- Inner cover of a knuckle hub on a hand exoskeleton; a link swings beneath it. It also keeps a fixed sun gear from turning.
- Datum: knuckle axis, x along the fixed arm, height from the arm cover's inner face toward the hand; mm.
- Link hub: radius 22.5, top at height 5.8. The link points 98° to 192° away from x.
- Sun gear: a hexagon 6.98 across flats, from height 6.1 to 8.0, passing on 0.86 Nm.
- A 40 mm cap seats at height 9.1, with a boss 15.9 across and 1 high.
- The arm offers an M2.5 thread at x = 44.8, under its flat cover.
- It lies beside the patient's hand: no sharp steps, low mass. 400 a year.

The cheek must bridge a moving link and pass a small torque to the arm. Acetal is light and mills quickly at 400 a year.

- The room for the link has a radius of 22.8 mm and is 6.1 mm deep, which leaves 0.3 mm all round. It ends square at x = 17.6 mm, so no edge thins to a feather.
- A 7 mm broached hexagon holds the sun. A tab 8.5 mm wide and 3 mm thick runs to the arm's thread; at 44.8 mm from the axis, 0.86 Nm loads its screw with only 19 N.
- The step down to the tab slopes at 30° from the axis, and the tab's upper edges are rounded by 1 mm. So is the rim of the hub's face: it stands 2.5 mm outside the cap, where a square edge toward the hand would miss the brief. A flat of 1.5 mm is left round the cap. Where the slope begins, the rim is blunt without rounding, at 120°.
- Seven 10.5 mm windows in the 3 mm face save mass. They lie wholly under the cap.

The model, in build123d:

```python
"""Hub cheek."""

import math
from build123d import *

CLEAR = {2: 2.2, 2.5: 2.7, 3: 3.2, 4: 4.3}
SUNK_HEAD = 2.24
MODULE = 0.8
ARM_TEETH = 28
SUN_HEX = 7
ARM_Y = 71.5
ARM_T = 6.5
ARM_W, ARM_L, HUB_R, CREASE_R, EDGE_R = 30, 81.5, 22.5, 1.6, 1
ARM_POSTS = [k * MODULE * ARM_TEETH for k in range(4)]
COVER_T = 1.5
COVER_START = 17.6
COVER_Y = ARM_Y - ARM_T
INNER_Y = COVER_Y - COVER_T
GAP = 0.3  # between the layers of a hub
LINK_T = 5.5
LINK_Y = COVER_Y - GAP
LID_Y = LINK_Y - LINK_T
LID_T = 1.5
RAMP = 30  # the step down to the tab leans by this from the axis
CHEEK_Y, CHEEK_T, CHEEK_FOOT_R = LID_Y - LID_T - GAP, 3, 27.2
CHEEK_H = INNER_Y - CHEEK_Y + CHEEK_T
TAB_W, TAB_T, TAB_ROOT = 8.5, 3, 29.5
CHEEK_WINDOWS, CHEEK_WINDOW_D, CHEEK_WINDOW_CIRCLE = 7, 10.5, 14.1  # under the cap
CAP_BOSS_D = 16
CAP_BOSS_H = 1
BASE = (Align.CENTER, Align.CENTER, Align.MIN)


def polar(radius, angle, centre=(0, 0)):
    return centre[0] + radius * math.cos(math.radians(angle)), centre[1] + radius * math.sin(math.radians(angle))


CHEEK_HOLES = [polar(CHEEK_WINDOW_CIRCLE, (k + 0.5) * 360 / CHEEK_WINDOWS) for k in range(CHEEK_WINDOWS)]


def holes(places, d, z0, z1, plane=Plane.XY):
    with Locations(plane.offset(z0)), Locations(*places):
        Cylinder(d / 2, z1 - z0, align=BASE, mode=Mode.SUBTRACT)


def sinks(places, d, z, way, down_to=1):
    """90 degree countersinks, d across, in the face at z; way is 1 where the metal lies above that face."""
    with Locations(*[(*at, z) for at in places]):
        Cone(d / 2, down_to / 2, (d - down_to) / 2, rotation=(0 if way > 0 else 180, 0, 0), align=BASE, mode=Mode.SUBTRACT)


def hexagon(flats):
    with BuildSketch() as shape:
        RegularPolygon(flats / 2, 6, major_radius=False)
    return shape.sketch


def cheek_outline():
    with BuildSketch() as outline:
        Circle(CHEEK_FOOT_R)
        Rectangle(2 * CHEEK_FOOT_R, ARM_W, align=(Align.MIN, Align.CENTER), mode=Mode.INTERSECT)
        Circle(HUB_R)
        SlotCenterPoint((ARM_POSTS[1], 0), (ARM_POSTS[2], 0), TAB_W)
        fillet([v for v in outline.vertices() if 1 < v.X < HUB_R or HUB_R < v.X < CHEEK_FOOT_R and abs(v.Y) < TAB_W], CREASE_R)
    return outline.sketch


def relief(radius, horn):
    """The room in which a hub turns under its cheek; it ends square at x = horn, so that no edge is a feather."""
    with BuildSketch() as room:
        Circle(radius)
        with Locations((horn, 0)):
            Rectangle(3 * radius, 3 * radius, align=(Align.MAX, Align.CENTER))
    return room.sketch


rise = CHEEK_H - TAB_T
with BuildPart() as cheek:
    extrude(cheek_outline(), CHEEK_H)
    with BuildSketch(Plane.XZ):
        Polygon((CHEEK_FOOT_R, TAB_T), (ARM_L, TAB_T), (ARM_L, CHEEK_H), (CHEEK_FOOT_R - rise * math.tan(math.radians(RAMP)), CHEEK_H), align=None)
    revolve(axis=Axis.Z, mode=Mode.SUBTRACT)
    fillet(cheek.edges().group_by(Axis.Z)[-1].sort_by(Axis.X)[0], EDGE_R)  # the hub's rim toward the hand, round to the slope on both sides
    tab = extrude(cheek_outline(), TAB_T, mode=Mode.PRIVATE).split(Plane.YZ.offset(TAB_ROOT))
    add(tab - tab.fillet(EDGE_R, tab.edges().group_by(Axis.Z)[-1].sort_by(Axis.X)[1:]), mode=Mode.SUBTRACT)
    extrude(relief(HUB_R + GAP, COVER_START), CHEEK_H - CHEEK_T, mode=Mode.SUBTRACT)
    extrude(hexagon(SUN_HEX), CHEEK_H, mode=Mode.SUBTRACT)
    holes([(0, 0)], CAP_BOSS_D, CHEEK_H - CAP_BOSS_H, CHEEK_H)
    holes(CHEEK_HOLES, CHEEK_WINDOW_D, 0, CHEEK_H)
    holes([(ARM_POSTS[2], 0)], CLEAR[2.5], 0, TAB_T)
    sinks([(ARM_POSTS[2], 0)], 2.5 * SUNK_HEAD, TAB_T, -1)

result = cheek.part
```
